The power socket of a servo motor has to point sideways from the top of the housing. This part carries it and leads its wires down into the motor. Origin: centre of the underside, z up, x toward the socket.

- Below: a gasket 41 mm square on the housing; four M3 screws from above on a 31.5 mm square.
- Socket: flange 41 mm square on a second gasket, four M3 screws on a 31.5 mm square, going 6 mm into your part. Its 27.5 mm tail and solder cups reach 10 mm in behind the mouth.
- Wires: three of 2.8 mm and four thinner ones turn from the socket down to a 14 mm hole, 4 mm off centre toward the socket. A fourth of 2.8 mm ends on an earth terminal beside the hole.
- Room: 60 mm high, mouth no more than 35 mm from the centre.

Coolant splashes it (IP65), and people pull on the plug. Yearly need: 3,000.

A hollow right-angle bend with two flanges suits die casting: one slide draws the upright core, another the core behind the socket, and they meet inside. I cast it in A380 and mill both gasket faces flat.

The upright bore is 27.5 mm. The mouth is 29 mm, round below and squarer above, which evens out the wall. The roof is 3.5 mm thick. The socket's axis lies 32.2 mm up and its face 25 mm out, which leaves the wires room to turn. The whole part stands about 53 mm high.

The cast outer faces draft by 0.7° or more from a parting plane through the middle, so the die opens sideways.

The base flange is 3.8 mm thick and the mouth flange about 6 mm, for its M3 threads. Two of the base screws end up beneath the barrel. Its rounded underside lets a ball-ended driver reach them at a slant, which I accept to keep the elbow short.

The part in FreeCAD (millimetres):

```python
"""Connector elbow."""

import math
import FreeCAD as App
import Part
from FreeCAD import Vector

STOCK = 0.5  # left on the castings' machined faces
ELBOW_SQUARE = 41
ELBOW_PITCH = 31.5
ELBOW_BASE = 3.8
ELBOW_AXIS, ELBOW_TOP, ELBOW_R, ELBOW_BACK, ELBOW_WAIST = 32.2, 50.5, 19, 17, 10.8
ELBOW_NECK = 19
ELBOW_FACE = 25
ELBOW_BORE, ELBOW_MOUTH, ELBOW_HOLE = 27.5, 29, 3.4
ELBOW_TAP = (3, 0.5, 7.5, 9)  # diameter, pitch, depth, drilled depth
XY = App.Placement()
YZ = App.Rotation(Vector(1, 1, 1), 120)


def tan(degrees):
    return math.tan(math.radians(degrees))


def square_of(pitch):
    return [(sx * pitch / 2, sy * pitch / 2) for sx, sy in ((1, 1), (-1, 1), (-1, -1), (1, -1))]


def mirrored(corners):
    """A closed outline from its corners above the x axis."""
    return corners + [(c[0], -c[1], *c[2:]) for c in reversed(corners)]


def bend(before, corner, after):
    """Where a rounded corner begins, its middle, and where it ends."""
    tip = Vector(corner[0], corner[1], 0)
    if len(corner) == 2 or not corner[2]:
        return [tip]
    a = (Vector(before[0], before[1], 0) - tip).normalize()
    b = (Vector(after[0], after[1], 0) - tip).normalize()
    half, radius = a.getAngle(b) / 2, corner[2]
    length = radius / math.tan(half)
    return [tip + a * length, tip + (a + b).normalize() * (radius * (1 / math.sin(half) - 1)), tip + b * length]


def outline(corners, place=XY):
    """The face within the corners, each rounded by its own radius."""
    bends = []
    for k, corner in enumerate(corners):
        points = bend(corners[k - 1], corner, corners[(k + 1) % len(corners)])
        bends.append([place.multVec(p) for p in points])
    edges = []
    for this, following in zip(bends, bends[1:] + bends[:1]):
        if len(this) == 3:
            edges.append(Part.Arc(*this).toShape())
        edges.append(Part.LineSegment(this[-1], following[0]).toShape())
    return Part.Face(Part.Wire(edges))


def tapped(tap, point, direction):
    """A blind tapped hole from a point along a direction."""
    d, pitch, depth, drilled = tap
    core = (d - pitch) / 2
    thread = Part.makeCylinder(d / 2, depth, point, direction)
    drill = Part.makeCylinder(core, drilled, point, direction)
    tip = Part.makeCone(core, 0, core / tan(59), point + direction * drilled, direction)
    return thread.multiFuse([drill, tip]).removeSplitter()


ELBOW_DRAFT = 0.7


def drafted(low, high, half, radius):
    """The corners of a block's section, narrowing both ways from the parting at y = 0."""
    lean = half * tan(ELBOW_DRAFT)
    return [(low, 0), (low + lean, half, radius), (high - lean, half, radius),
            (high, 0), (high - lean, -half, radius), (low + lean, -half, radius)]


def elbow_block(x0, x1, z0, z1, half, upright_radius, lying_radius):
    """A block of the elbow, drafted both ways from the parting at y = 0, with its outer edges along z or x rounded."""
    plan = outline(drafted(x0, x1, half, upright_radius), App.Placement(Vector(0, 0, z0 - 1), App.Rotation()))
    end = outline(drafted(z0, z1, half, lying_radius), App.Placement(Vector(x0 - 1, 0, 0), App.Rotation(Vector(0, 1, 0), -90)))
    return plan.extrude(Vector(0, 0, z1 - z0 + 2)).common(end.extrude(Vector(x1 - x0 + 2, 0, 0)))


def mouth_outline(x, inset):
    """Round below and squarer above, which evens out the wall."""
    r = ELBOW_MOUTH / 2
    corners = mirrored([(r - inset, r - inset, r - 1 - inset), (-r + inset, r - inset, 7 - inset)])
    return outline(corners, App.Placement(Vector(x, 0, ELBOW_AXIS), App.Rotation(Vector(0, 1, 0), 90))).OuterWire


def elbow_cores():
    """The two slides' cores, which meet inside the elbow: the upright one and the one behind the socket."""
    end = ELBOW_TOP - 3.5
    upright = Part.makeCone(ELBOW_BORE / 2, ELBOW_BORE / 2 - 0.9, end + 1, Vector(0, 0, -1))
    upright = upright.makeFillet(2, [e for e in upright.Edges if e.CenterOfMass.z > end - 0.1])
    length = ELBOW_FACE + 1
    lying = Part.makeLoft([mouth_outline(length, 0), mouth_outline(0, length * tan(2))], True, True)
    return upright, lying


def elbow_casting():
    top, half, low = ELBOW_TOP, ELBOW_SQUARE / 2, -STOCK - 0.2
    lean = ELBOW_R * tan(ELBOW_DRAFT)
    barrel = [(0, top), (ELBOW_R, top - lean, 2), (ELBOW_R, ELBOW_AXIS - ELBOW_R + lean, ELBOW_R - 1), (0, ELBOW_AXIS - ELBOW_R)]
    barrel += [(-c[0], *c[1:]) for c in reversed(barrel[1:-1])]
    plan = mirrored([(-ELBOW_BACK, 0), (-ELBOW_BACK + 0.2, ELBOW_WAIST + 0.7, 1.5), (-ELBOW_WAIST, ELBOW_WAIST + 0.7, 3.5), (-ELBOW_WAIST + 0.15, ELBOW_R, 1),
                     (ELBOW_WAIST - 0.15, ELBOW_R), (ELBOW_WAIST, ELBOW_WAIST + 0.7, 2.5), (ELBOW_NECK + 0.4, ELBOW_WAIST + 0.7), (ELBOW_NECK + 0.6, 0)])
    plan = plan[:8] + plan[9:-1]
    roof = [(0, top), (ELBOW_R, top - lean, 2), (ELBOW_R, 1), (-ELBOW_R, 1), (-ELBOW_R, top - lean, 2)]

    casting = outline(plan).extrude(Vector(0, 0, top + 1))
    casting = casting.common(outline(roof, App.Placement(Vector(-half, 0, 0), YZ)).extrude(Vector(2 * half, 0, 0)))
    casting = casting.fuse(outline(barrel, App.Placement(Vector(0, 0, 0), YZ)).extrude(Vector(ELBOW_NECK + 1, 0, 0))).removeSplitter()
    casting = casting.fuse(elbow_block(-half, half, low, ELBOW_BASE + 0.2, half, 2.5, 0)).removeSplitter()
    casting = casting.fuse(elbow_block(ELBOW_NECK - 0.2, ELBOW_FACE + STOCK + 0.2, ELBOW_AXIS - half - 0.2, ELBOW_AXIS + half + 0.2, half, 0, 3)).removeSplitter()
    for core in elbow_cores():
        casting = casting.cut(core)
    return casting.removeSplitter()


# The machined faces: the base at z = 0 and the mouth at x = ELBOW_FACE
reach = ELBOW_SQUARE / 2 + 1
elbow = elbow_casting().common(Part.makeBox(reach + ELBOW_FACE, 2 * reach, ELBOW_AXIS + reach, Vector(-reach, -reach, 0)))
for x, y in square_of(ELBOW_PITCH):
    elbow = elbow.cut(Part.makeCylinder(ELBOW_HOLE / 2, ELBOW_BASE + 1, Vector(x, y, 0)))
for z, y in square_of(ELBOW_PITCH):
    elbow = elbow.cut(tapped(ELBOW_TAP, Vector(ELBOW_FACE, y, ELBOW_AXIS + z), Vector(-1, 0, 0)))

result = elbow.removeSplitter()
Part.show(result)
```
